Two fingers of a prosthetic hand end in flat metal levers, too thin to fill the fingertips of the soft skin. We want something that fills them and cushions the grip.

Each lever is 4.76 mm thick and ends in a round bulb, 6.2 mm in diameter, beyond a neck 5 mm deep. Take the bulb's centre as datum. The hollow of the fingertip is oval there, about 13 mm wide, but from back to pad only 10 mm on one finger and 11.5 mm on the other, and closes in beyond. Its middle is not on the lever: it lies to the outer side, 1.9 mm to the left on the first finger and 1.1 mm to the right on the other.

The grip presses with about 13 N, and a knock with 100 N. The part must stay on the lever when the skin is pulled on and off, yet be replaceable by hand. It takes two per hand, so 3,000 a year, and we will pay for one mould only.

One mould has to serve a left and a right offset. I make the cap round and set its socket 1.3 mm off centre, between the two. Turned half a turn about its own axis, the same cap fits the other finger.

It is injection-moulded TPE: a dome 11 mm in diameter with a skirt 9 mm long, which opens by 1° a side so that the mould releases it. Sideways that leaves at least 0.4 mm in the fingertip. From back to pad the cap is 1 mm bigger than the narrower hollow, and presses on the skin. But it measures 34.6 mm round, and that hollow about 36 mm, so the soft skin goes rounder there and needn't stretch.

The socket copies the lever's end, 0.5 mm smaller each way: 4.26 mm wide, with a 5.7 mm bulb and a 4.5 mm throat. The soft wall stretches over the bulb and closes behind it, so there is no glue, and a firm pull takes the cap off. The same stretch lets it strip off the mould's core. On the thin side about 1 mm of wall remains over the bulb's corners.

One thing is still open. In the narrower fingertip the skin drags on the cap as it comes off, and I have no figure for that drag or for the bulb's hold. Try the first mouldings there, pulling the skin on and off. If a cap comes away with it, the mould's core must be ground thinner at the throat, so that the cap closes tighter behind the bulb.

The model, in FreeCAD:

```python
"""Tip cap. Fills the fingertip. Its socket lies off centre, since the levers stand closer than the fingers.
The origin is the dome's centre, on the cap's own axis, with the fingertip toward +Z. The bulb's centre lies at x = 1.3."""

import math
import FreeCAD as App
import Part
from FreeCAD import Vector

LEVER_T = 4.76
INDEX_LINE = [(-3.5, 101, 3.7), (-0.3, 119.5, 3.7), (16.5, 137, 2.5), (28, 144.5, 3.1)]
CAP_D, CAP_L, CAP_OFFSET, CAP_GRIP, CAP_DRAFT = 11, 9, 1.3, 0.5, 1

tenon, bulb = (2 * half - CAP_GRIP for _, _, half in INDEX_LINE[-2:])

dome = Part.makeSphere(CAP_D / 2, Vector(0, 0, 0), Vector(0, 0, 1), 0, 90, 360)
skirt = Part.makeCone(CAP_D / 2 + CAP_L * math.tan(math.radians(CAP_DRAFT)), CAP_D / 2, CAP_L, Vector(0, 0, -CAP_L))
cap = dome.fuse(skirt).removeSplitter()

width = LEVER_T - CAP_GRIP
x = CAP_OFFSET - width / 2
neck_z = -math.sqrt((bulb / 2) ** 2 - (tenon / 2) ** 2)  # where the tenon meets the bulb
p1 = Vector(x, -tenon / 2, neck_z)
p2 = Vector(x, -tenon / 2, -CAP_L)
p3 = Vector(x, tenon / 2, -CAP_L)
p4 = Vector(x, tenon / 2, neck_z)
profile = Part.Wire([
    Part.makePolygon([p1, p2]).Edges[0],
    Part.makePolygon([p2, p3]).Edges[0],
    Part.makePolygon([p3, p4]).Edges[0],
    Part.Arc(p4, Vector(x, 0, bulb / 2), p1).toShape(),
])
socket = Part.Face(profile).extrude(Vector(width, 0, 0))

result = cap.cut(socket).removeSplitter()
Part.show(result)
```
